An air piston with its rod drives the toggle links that open and shut a sprue picker's jaws, through 7.9 mm of stroke. With the jaws open, and measured from the floor of its 16 mm bore, a 5 mm air port is centred at 3 mm, a ring magnet 15 mm across, 6 mm in bore and 5 mm long must lie at 6 to 11 mm for a position switch, a bush with an 8 mm guide bore and a rod seal starts at 40 mm, and a 3 mm hardened pin for the links crosses the rod at 76.3 mm. Air at 6 bar pushes with 121 N, the links must never reach dead centre, which lies a little beyond the shut position, and 300 pistons are used per year.

Piston and rod are one piece of stainless 303, so there is no joint to work loose and no plating to wear off under the seals. It is turned, with the long rod on the tailstock.

The 5.85 mm nose is 11 mm long. The magnet is glued against the piston's face, and the 6 mm of nose left over rest on the bore's floor, so the air port stays open.

The piston is 15.94 mm across and 12 mm long. Its groove, 13.5 mm in diameter, gives a 1.5 mm O-ring a 17% squeeze.

In front of it a 10 mm collar ends 31.1 mm from the nose's tip. At the shut position it is 1 mm from the bush, and it meets the bush before the links can pass dead centre.

The rod is 7.95 mm. Its 2.98 mm cross hole holds the pin by a press fit, and both edges are countersunk to 4 mm because the rod seal slides over them in assembly.

The part in CadQuery (millimetres):

```python
"""Piston. Its nose carries the ring magnet; its collar meets the gland bush before the toggle reaches dead centre."""

import math
import cadquery as cq

SIDES = (-1, 1)  # near and far
PRESS = 0.02  # reamed so much under a dowel pin
JAW_TURN = 14
FOREARM_L = 161
GRIP_BORE = 16
GRIP_FLOOR = 105
GLAND_BUSH_L = 14
GLAND_LIP = 2
PISTON_ROD, PISTON_NOSE, PISTON_W, PISTON_SPARE = 8, 11, 12, 1
MAGNET_BORE = 6
JAW_PIVOT = (216, 6)
JAW_TAIL = (-24, 4)
JAW_SHUT = 2.9
TOGGLE_L = 11.6


def jaw_tail(turn):
    """The (x, y) of the jaw's tail, with the jaw opened by turn degrees."""
    a = math.radians(turn - JAW_SHUT)
    u, v = JAW_TAIL
    return (JAW_PIVOT[0] + u * math.cos(a) - v * math.sin(a), JAW_PIVOT[1] + u * math.sin(a) + v * math.cos(a))


SHUT_TAIL, OPEN_TAIL = [jaw_tail(turn) for turn in (0, JAW_TURN)]
KNEE_X, OPEN_KNEE_X = [x - math.sqrt(TOGGLE_L**2 - y**2) for x, y in (SHUT_TAIL, OPEN_TAIL)]
GRIP_STROKE = round(KNEE_X - OPEN_KNEE_X, 1)
PISTON_X = GRIP_FLOOR + GRIP_STROKE


def turned(profile):
    """A body of revolution about z through (diameter, z)."""
    return cq.Workplane("XZ").polyline([(d / 2, z) for d, z in profile]).close().revolve(360, (0, 0), (0, 1))


d, rod, nose, face, knee = GRIP_BORE - 0.06, PISTON_ROD - 0.05, MAGNET_BORE - 0.15, PISTON_NOSE + PISTON_W, KNEE_X - PISTON_X
groove, collar = PISTON_NOSE + PISTON_W / 2, FOREARM_L - GLAND_LIP - GLAND_BUSH_L - PISTON_SPARE - PISTON_X
part = turned([(0, 0), (nose - 1, 0), (nose, 0.5), (nose, PISTON_NOSE), (d - 1, PISTON_NOSE), (d, PISTON_NOSE + 0.5), (d, groove - 1), (13.5, groove - 1), (13.5, groove + 1), (d, groove + 1),
               (d, face - 0.5), (d - 1, face), (10, face), (10, collar), (rod, collar), (rod, knee + 3), (rod - 1, knee + 3.5), (0, knee + 3.5)])
part = part.cut(cq.Workplane("XZ", origin=(0, 0, knee)).circle((3 - PRESS) / 2).extrude(rod, both=True))
for s in SIDES:  # the rod seal passes over this hole
    countersink = cq.Solid.makeCone(2, 0.5, 1.5, cq.Vector(0, s * rod / 2, knee), cq.Vector(0, -s, 0))
    part = part.cut(cq.Workplane(obj=countersink))

result = part
```
